Central housing of a compressed-air filter regulator: raw air goes down to a bowl and returns through a valve to the outlet. Heights are from the port axis.

- In-line G3/8 ports, faces 53 mm apart and 30 mm wide; clamps grip grooves at ±16.
- G1/8 gauge ports on the outlet side, front and rear.
- Bonnet at +22 on four M4 screws, 35 × 44 mm apart. Diaphragm, 45.4 mm across, seated at +18.8; cover plate, 40.3 mm across, at +11.5.
- 14 mm poppet closing upwards on an 11 mm seat at −9.5. Its guide screws in at −18, M20 × 1.
- Bowl sealing in a 42 mm bore, rim at −13.7. Four guard lugs, 18 mm wide and 49.4 mm across, enter, turn 45° and hang at −24. A latch on the guard then rises 2.5 mm into the mouth's front gap, with a tongue 18.2 mm wide, and keeps the bowl from turning.
- Wet, oily air at 1.0 MPa, proof 1.5; −5 to 60 °C.
- 100,000 a year.

The body has to carry two separate air paths and several accurate bores, 100,000 times a year. I die cast it in aluminium A380 and machine only where it seals, locates or takes a thread.

A boss closes the inlet port off from the upper chamber. From that port a slot, 4.2 × 18 mm at its foot, drops the air into a ring channel around the valve. The outlet and both gauge ports open into the upper chamber.

The valve seat is a raised lip 0.8 mm wide, so the rubber closes on a narrow ring.

Pressure on the bowl pulls down with π × 21² × 1.0 = 1,385 N, or 346 N on each of four ledges. They overlap the lugs by 1.4 mm. Each has a 4 mm notch, through which a pin cores the heavy corner, so the bearing stress is 346 / (14 × 1.4) = 18 MPa.

Pockets 20 mm high hollow the four corners, and the M4 holes run through into them.

The model, in FreeCAD:

```python
"""Body."""

import math
import FreeCAD as App
import Part
from FreeCAD import Vector

G38, G18, G18_DRILL = (16.66, 1.337), (9.73, 0.907), 8.8  # ISO 228 G3/8 and G1/8
GUIDE_THREAD = (20, 1)
HALF, TOP_Z, BOTTOM_Z = 26.5, 22, -27
FRONT_X, CORNER_X, PAD_Y = 20.3, 24.3, 15
WAIST_H, WAIST_FRONT_X, WAIST_ROOT_X = 20, 13.3, 17.3
CLAMP_GROOVE_Z, CLAMP_GROOVE_DEPTH = 16, 2
SCREW_PITCH = (35, 44)
MARK_X, MARK_Z = 1.1, -24
PORT_FIELD, PORT_FIELD_Z = (11, 4.5, 0.2), -21.5
PORT_DEPTH, PORT_DRILL, PORT_DRILL_DEPTH, PORT_MOUTH = 14, 15.25, 16.1, (17, 2)  # 12 of full thread, and the tap's lead
MOUTH_R, GAP_R, GAP_W, NOTCH_R, NOTCH_D = 23.3, 25.3, 19, 24.2, 4
STOCK = 0.3
RECESS_R, RECESS_Z, CHAMBER_R, COVER_Z, FLOOR_Z = 23, 18.8, 20.4, 11.5, -5.5
INLET_BOSS, OUTLET_BOSS, GAUGE_BOSS = (7.9, 23, COVER_Z), (12.1, 23, COVER_Z), (17.8, 14, 7)  # in the outlet chamber: from the axis, width, top
PILLAR_R, PILLAR_D = 8.8, 3.6
THROAT_R, LIP_R, SEAT_Z, LIP_ROOT_Z = 5.5, 6.3, -9.5, -8.5
BOSS_R, BOSS_Z, GUIDE_THREAD_L, CHANNEL_R, CHANNEL_Z = 12, -18, 7, 19, -10.5
GUIDE_SEAL = (21.6, 1.3)  # the counterbore for its O-ring
RISER_X, RISER, RISER_TOP_Z = -14.2, (4.2, 18), 3
BORE_R, SHOULDER_Z, LEAD_IN = 21, -13, 1.2
LEDGE_Z, GROOVE_W, GROOVE_R = -24, 2.5, 24.9

ORIGIN, X, Y, Z = Vector(0, 0, 0), Vector(1, 0, 0), Vector(0, 1, 0), Vector(0, 0, 1)
XZ = App.Placement(ORIGIN, App.Rotation(X, 90))
YZ = App.Placement(ORIGIN, App.Rotation(Vector(1, 1, 1), 120))


def level(z):
    return App.Placement(Vector(0, 0, z), App.Rotation())


def sketch(points, place=XZ):
    """A closed outline; a third number rounds that corner."""
    at = [place.multVec(Vector(p[0], p[1], 0)) for p in points]
    corners = []
    for i, p in enumerate(points):
        if len(p) == 3:
            radius = p[2]
            back = (at[i - 1] - at[i]).normalize()
            on = (at[(i + 1) % len(at)] - at[i]).normalize()
            half = back.getAngle(on) / 2
            reach = radius / math.tan(half)
            middle = (back + on).normalize() * (radius / math.sin(half) - radius)
            corners.append((at[i] + back * reach, at[i] + middle, at[i] + on * reach))
        else:
            corners.append((at[i],))
    edges = []
    for i, corner in enumerate(corners):
        if len(corner) == 3:
            edges.append(Part.Arc(*corner).toShape())
        edges.append(Part.LineSegment(corner[-1], corners[(i + 1) % len(corners)][0]).toShape())
    return Part.Face(Part.Wire(edges))


def rounded_rectangle(x, width, height, radius, place):
    """From x on, and centred on the x axis."""
    return sketch([(x, -height / 2, radius), (x + width, -height / 2, radius),
                   (x + width, height / 2, radius), (x, height / 2, radius)], place)


def turned(points, seam=0):
    """An outline in XZ, revolved about Z, with its seam at this angle."""
    return sketch(points).revolve(ORIGIN, Z, 360).rotated(ORIGIN, Z, seam)


def across(points, reach):
    """An outline in XZ, extruded both ways."""
    return sketch(points).translated(Vector(0, -reach, 0)).extrude(Vector(0, 2 * reach, 0))


def polar(radius, angles, z):
    return [Vector(radius * math.cos(math.radians(a)), radius * math.sin(math.radians(a)), z) for a in angles]


def at_points(shape, points):
    return [shape.translated(p) for p in points]


def at_faces(shape, faces):
    return [shape.transformed(face.toMatrix()) for face in faces]


def flange_outline(z):
    """The plan that body and bonnet share."""
    side = [(FRONT_X, -HALF, 2), (CORNER_X, -PAD_Y), (HALF, -PAD_Y, 0.6), (HALF, PAD_Y, 0.6), (CORNER_X, PAD_Y), (FRONT_X, HALF, 2)]
    return sketch(side + [(-x, -y, *r) for x, y, *r in side], level(z))


# local z points out of the body
PORT_FACES = [App.Placement(Vector(HALF, 0, 0), App.Rotation(Y, 90)), App.Placement(Vector(-HALF, 0, 0), App.Rotation(Y, -90))]
GAUGE_FACES = [App.Placement(Vector(0, -HALF, 0), App.Rotation(X, 90)), App.Placement(Vector(0, HALF, 0), App.Rotation(X, -90))]
SCREWS = [Vector(x * SCREW_PITCH[0] / 2, y * SCREW_PITCH[1] / 2, TOP_Z) for x in (-1, 1) for y in (-1, 1)]


def core_pin(d, depth):
    return turned([(0, 0), (d / 2, 0), (d / 2 - depth * math.tan(math.radians(2)), -depth, 0.7), (0, -depth)])


def drill(d, depth):
    return Part.makeCylinder(d / 2, depth, Vector(0, 0, -depth))


def body_block():
    """The body's outside, as the die forms it."""
    sections = []
    for x, y, grow in ((WAIST_ROOT_X, PAD_Y, -0.6), (WAIST_FRONT_X, HALF, 0.6)):
        place = App.Placement(Vector(0, -y, 0), App.Rotation(X, 90))
        sections.append(rounded_rectangle(x, HALF, WAIST_H + grow, 0.8, place).OuterWire)
    waist = Part.makeLoft(sections, True, True)
    waist = waist.makeFillet(0.6, [e for e in waist.Edges if e.CenterOfMass.y > -PAD_Y - 0.01])
    waists = [waist, waist.mirror(ORIGIN, X)]
    waists += [w.mirror(ORIGIN, Y) for w in waists]

    block = flange_outline(BOTTOM_Z).extrude(Vector(0, 0, TOP_Z - BOTTOM_Z))
    block = block.cut(waists)
    grooves = []
    for side in (1, -1):  # grooves for the clamps that join modules
        for z in (CLAMP_GROOVE_Z, -CLAMP_GROOVE_Z):
            groove = [(HALF, z - 1.7), (HALF - CLAMP_GROOVE_DEPTH, z - 1), (HALF - CLAMP_GROOVE_DEPTH, z + 1), (HALF, z + 1.7)]
            grooves.append(across([(side * x, h) for x, h in groove], HALF))
    block = block.cut(grooves)

    # marks for the latch
    w, h, inset = 1 / 2, 4.5 / 2, 0.25 * math.tan(math.radians(30))
    mark = Part.makeWedge(inset - w, -HALF - 0.25, inset - h, -h, -w, w - inset, -HALF, h - inset, h, w)
    block = block.fuse(at_points(mark, [Vector(MARK_X, 0, MARK_Z), Vector(-MARK_X, 0, MARK_Z)]))

    # sunk fields for the ports' names
    width, height, depth = PORT_FIELD
    field = Part.makeBox(2 * depth, width, height, Vector(-depth, -width / 2, PORT_FIELD_Z - height / 2))
    block = block.cut(at_points(field, [Vector(HALF, 0, 0), Vector(-HALF, 0, 0)]))

    for faces, d, depth in ((PORT_FACES, PORT_DRILL, 8.5), (GAUGE_FACES, G18_DRILL, 6)):
        block = block.cut(at_faces(core_pin(d - 2 * STOCK, depth), faces))
    return block.removeSplitter()


def port_boss(start, width, top):
    boss = sketch([(-width / 2, FLOOR_Z), (width / 2, FLOOR_Z), (width / 2 - 0.5, top, 0.4 * width), (0.5 - width / 2, top, 0.4 * width)], YZ)
    boss = boss.extrude(Vector(HALF, 0, 0))
    return boss.common(across([(start - 0.3, FLOOR_Z), (start + 0.3, top), (HALF, top), (HALF, FLOOR_Z)], width))


def upper_core():
    """Diaphragm recess and outlet chamber, as cast"""
    core = turned([(0, FLOOR_Z), (CHAMBER_R - 0.7, FLOOR_Z, 1), (CHAMBER_R, RECESS_Z + STOCK), (RECESS_R - STOCK - 0.1, RECESS_Z + STOCK),
                   (RECESS_R - STOCK, TOP_Z), (0, TOP_Z)])
    for turn, boss in ((0, OUTLET_BOSS), (90, GAUGE_BOSS), (180, INLET_BOSS), (270, GAUGE_BOSS)):
        core = core.cut(port_boss(*boss).rotated(ORIGIN, Z, turn))
    pillar = Part.makeCone(PILLAR_D / 2 + 0.6, PILLAR_D / 2, COVER_Z - FLOOR_Z)  # pillars under the cover plate
    core = core.cut(at_points(pillar, polar(PILLAR_R, (-60, 60), FLOOR_Z)))
    return core.fuse(at_points(core_pin(3, 8), SCREWS))


def ledge_outline(grow, z):
    """One ledge of the bayonet, between two gaps."""
    inner, outer, side = MOUTH_R - grow, GAP_R + 1 + grow, GAP_W / 2 - grow
    a, b = math.sqrt(inner ** 2 - side ** 2), math.sqrt(outer ** 2 - side ** 2)
    mid = math.sqrt(0.5)
    return Part.Wire([
        Part.Arc(Vector(side, a, z), Vector(inner * mid, inner * mid, z), Vector(a, side, z)).toShape(),
        Part.LineSegment(Vector(a, side, z), Vector(b, side, z)).toShape(),
        Part.Arc(Vector(b, side, z), Vector(outer * mid, outer * mid, z), Vector(side, b, z)).toShape(),
        Part.LineSegment(Vector(side, b, z), Vector(side, a, z)).toShape(),
    ])


def lower_core():
    """Bayonet mouth, bowl bore, ring channel, valve boss and inlet riser, as cast."""
    roof, guide_r = LEDGE_Z + GROOVE_W - STOCK, (GUIDE_THREAD[0] - GUIDE_THREAD[1]) / 2
    draft = (roof - BOTTOM_Z) * math.tan(math.radians(2))
    mouth = Part.makeCone(GAP_R, GAP_R - draft, roof - BOTTOM_Z, Vector(0, 0, BOTTOM_Z))
    mouth = mouth.rotated(ORIGIN, Z, 45)  # its seam lies in a ledge
    ledge = Part.makeLoft([ledge_outline(0, BOTTOM_Z), ledge_outline(draft, roof)], True, True)  # four ledges
    core = mouth.cut([ledge.rotated(ORIGIN, Z, turn) for turn in (0, 90, 180, 270)])

    notch = core_pin(NOTCH_D, 15).rotated(ORIGIN, X, 180)  # their notches core the corners
    core = core.fuse(at_points(notch, polar(NOTCH_R, (45, 135, 225, 315), BOTTOM_Z)))

    core = core.fuse(turned([
        (0, roof), (BORE_R - STOCK, roof), (BORE_R - STOCK - 0.45, SHOULDER_Z - STOCK, 0.5), (CHANNEL_R, SHOULDER_Z - STOCK),
        (CHANNEL_R - 0.2, CHANNEL_Z, 1), (BOSS_R, CHANNEL_Z, 0.6), (BOSS_R - 0.3, BOSS_Z - STOCK), (guide_r - 0.2, BOSS_Z - STOCK),
        (guide_r - 0.5, LIP_ROOT_Z, 0.8), (LIP_R + 0.5, LIP_ROOT_Z), (LIP_R - 0.15, SEAT_Z - STOCK), (THROAT_R - 0.2, SEAT_Z - STOCK),
        (THROAT_R - 0.45, FLOOR_Z), (0, FLOOR_Z)], seam=28))  # the seam lies in a cored pocket

    draft = (RISER_TOP_Z - CHANNEL_Z + 1) * math.tan(math.radians(2.5))
    sections = []
    for inset, z in ((0, CHANNEL_Z - 1), (draft, RISER_TOP_Z)):
        width, length = RISER[0] - 2 * inset, RISER[1] - 2 * inset
        sections.append(rounded_rectangle(RISER_X - width / 2, width, length, 1.8 - inset, level(z)).OuterWire)
    riser = Part.makeLoft(sections, True, True)
    riser = riser.makeFillet(0.8, [e for e in riser.Edges if e.CenterOfMass.z > RISER_TOP_Z - 0.01])
    core = core.fuse(riser)

    pocket = core_pin(4.2, 6.6).rotated(ORIGIN, X, 180)  # coring
    angles = [turn + a for turn in (0, 90, 180, 270) for a in (28, 62)]
    return core.fuse(at_points(pocket, polar(CHANNEL_R - 1, angles, SHOULDER_Z - 1)))


roof, guide_r = LEDGE_Z + GROOVE_W, GUIDE_THREAD[0] / 2
body = body_block()
body = body.cut(upper_core())
body = body.cut(lower_core())
body = body.cut(Part.makeCylinder(RECESS_R, TOP_Z - RECESS_Z, Vector(0, 0, RECESS_Z)))
body = body.cut(turned([
    (0, LEDGE_Z), (GROOVE_R, LEDGE_Z), (GROOVE_R, roof), (BORE_R + LEAD_IN * math.tan(math.radians(30)), roof), (BORE_R, roof + LEAD_IN),
    (BORE_R, SHOULDER_Z), (BOSS_R + 1, SHOULDER_Z), (BOSS_R + 1, BOSS_Z), (guide_r, BOSS_Z), (guide_r, BOSS_Z + GUIDE_THREAD_L),
    (guide_r - GUIDE_THREAD[1] / 2, BOSS_Z + GUIDE_THREAD_L), (guide_r - GUIDE_THREAD[1] / 2, SEAT_Z), (THROAT_R, SEAT_Z),
    (THROAT_R, FLOOR_Z), (0, FLOOR_Z)], seam=45))  # the seam lies in a notch
body = body.cut(Part.makeCylinder(GUIDE_SEAL[0] / 2, GUIDE_SEAL[1], Vector(0, 0, BOSS_Z)))
for d, depth in (PORT_MOUTH, (G38[0], PORT_DEPTH), (PORT_DRILL, PORT_DRILL_DEPTH)):  # G3/8 inlet and outlet
    body = body.cut(at_faces(drill(d, depth), PORT_FACES))
body = body.cut(at_faces(drill(G18[0], 11), GAUGE_FACES))  # G1/8 gauge ports
body = body.cut(at_points(drill(4, TOP_Z - WAIST_H / 2 + 1), SCREWS))  # M4

result = body.removeSplitter()
Part.show(result)
```
